This part closes the outer face of a mower's drive wheel, hides the axle nut and carries the brand's colour. It must come off with a screwdriver when the wheel is serviced.

Datum: the middle of the tread, outward positive. The wheel offers a flat face at +0.5, in a recess of radius 88.5 mm with a rounded inner corner; the tyre ends at +23. Five slots go through the 2.5 mm web behind that face, 72 degrees apart, each from radius 64 to 67.6 mm and 11.4 mm wide. The axle's end and its nut stand up to +5 within radius 8 mm.

Expect sun, hosing, stones and kicks. There is no working load, but it must not rattle loose. Yearly need: 40,000.

Colour that lasts in the sun points to ASA, injection moulded with walls of about 2.2 mm. They thicken to 3 mm on the steep flanks and thin to 1.1 mm under the groove along each spoke, which is where a kick would crack it first. That falls short of the brief: the ceiling of each spoke's hollow must follow the groove, dipping 1.1 mm from +19.3 to +18.2 beneath its bottom at +20.4, so that the wall stays about 2.2 mm there too. The cover is a dish of 88 mm radius with five raised spokes. It leaves 0.5 mm in the recess and ends level with the tyre. A chamfer at its foot clears the recess's round corner.

Five hooks hold it. Each is 1.5 mm thick, springs over about 12 mm and catches 0.8 mm behind the slot's inner edge. Bending strain is 1.5 × 1.5 × 0.8 / 12² = 1.25 %, which ASA takes for an occasional fitting.

The windows between the spokes do two jobs. Each window's outer wall is also the inner face of a hook, so the mould reaches the catch from the front and needs no slide. Through the same window a screwdriver pushes the hook outward to release it. The hooks' sides lean 3.5 degrees, because the mould's halves shut on each other there.

CAD program (CadQuery, mm):

```python
"""Wheel cover."""

import math
import cadquery as cq

WALL = 2.5
PIN_DRAFT = 0.6
SHUT_DRAFT = 3.5  # on edges along which a mould's halves shut on each other
TREAD_HALF = 23
COVER_R, COVER_FLOOR, SPOKES, HOOK_R = 88, 12, 5, 64
WEB_Z = -2


def tan(degrees):
    return math.tan(math.radians(degrees))


def polar(radius, degrees):
    return radius * math.cos(math.radians(degrees)), radius * math.sin(math.radians(degrees))


def spun(solid, angles):
    return cq.Workplane().newObject([solid.rotate((0, 0, 0), (0, 0, 1), angle).val() for angle in angles])


def spoke_angles(start=0):
    return [start + 360 / SPOKES * k for k in range(SPOKES)]


def prismoid(lower, z0, upper, z1):
    """A solid with straight sides between two level outlines."""
    return (
        cq.Workplane("XY", origin=(0, 0, z0))
        .polyline(lower).close()
        .workplane(offset=z1 - z0)
        .polyline(upper).close()
        .loft(ruled=True)
    )


def cover_window():
    """The window between two spokes; its outer wall is also the inner face of a hook."""
    outline = [(34, -5), (HOOK_R + 0.05, -17), (HOOK_R + 0.05, 17), (34, 5), (34, -5)]
    section = cq.Sketch().polygon(outline).vertices().fillet(2).reset()
    z0, z1 = WEB_Z - 0.25, COVER_FLOOR + 3
    return cq.Workplane("XY", origin=(0, 0, z0)).placeSketch(section).extrude(z1 - z0, taper=-PIN_DRAFT)


top, floor, seat = TREAD_HALF, COVER_FLOOR, WEB_Z + WALL


def star(hub, waist, tip):
    reach, spread = math.hypot(83, tip), math.degrees(math.atan2(tip, 83))
    points = []
    for angle in spoke_angles():
        points += [
            polar(reach, angle - spread),
            polar(reach, angle + spread),
            polar(hub, angle + 36 - waist),
            polar(hub, angle + 36 + waist),
        ]
    return points


def spokes(wall):
    return prismoid(
        star(31 - 0.6 * wall, 7, 14 - 0.6 * wall), floor - 1 - 1.5 * wall,
        star(25 - 1.1 * wall, 8, 8 - wall), top - 1.5 - wall,
    )


def dish(wall):
    foot = [(0, seat - wall), (COVER_R - 0.8 - wall, seat - wall), (COVER_R - wall, seat + 0.8 - wall)]  # its chamfer clears the rim's round corner
    crest = [(COVER_R - 0.3 - wall, top - 1 - wall), (COVER_R - 1.3 - wall, top - wall), (COVER_R - 6.5 + wall, top - wall)]
    face = [(COVER_R - 8 + wall, top - 3 - wall), (COVER_R - 10 + wall, floor + 4 - wall), (HOOK_R + 4, floor - wall), (0, floor - wall)]
    section = cq.Sketch().polygon([*foot, *crest, *face, foot[0]])
    if wall:
        for (r, z), radius in zip(crest, (wall / 2, wall / 4, wall / 4)):
            section = section.reset().vertices(cq.selectors.NearestToPointSelector((r, z, 0))).fillet(radius)
    return cq.Workplane("XZ").placeSketch(section.reset()).revolve(360, (0, 0, 0), (0, 1, 0))


flute = prismoid(
    [(27, -1.2), (70, -0.6), (70, 0.6), (27, 1.2)], top - 2.6,
    [(22, -9.4), (77, -4), (77, 4), (22, 9.4)], top - 1,
)

# the hook's side profile, narrowed toward its tip
hook_top, hook_end = floor - 1, WEB_Z - 5
half = 11.8 / 2
half_end = half - (hook_top - hook_end) * tan(SHUT_DRAFT)
hook = (
    cq.Workplane("XZ")
    .polyline([
        (HOOK_R + 1.75, hook_top),
        (HOOK_R - 0.8, hook_top),
        (HOOK_R - 0.8, WEB_Z - 0.9),
        (HOOK_R + 0.6, WEB_Z - 4),
        (HOOK_R + 1.5, WEB_Z - 4),
    ])
    .close()
    .extrude(7, both=True)
    .intersect(
        cq.Workplane("YZ")
        .polyline([(-half, hook_top), (-half_end, hook_end), (half_end, hook_end), (half, hook_top)])
        .close()
        .extrude(100)
    )
)

# outer skin, with the spokes' feet rounded into the floor
cover = dish(0).union(spokes(0))
cover = (
    cover.edges(cq.selectors.BoxSelector((-70, -70, floor - 0.1), (70, 70, floor + 0.1)))
    .edges("not %CIRCLE")
    .fillet(1)
)

# hollow underside
cover = cover.cut(dish(2.2)).cut(spokes(2.2).faces(">Z").edges().fillet(1.1))

cover = cover.cut(spun(flute, spoke_angles()))
cover = cover.union(spun(hook, spoke_angles(36)))
cover = cover.cut(spun(cover_window(), spoke_angles(36)))

result = cover
```
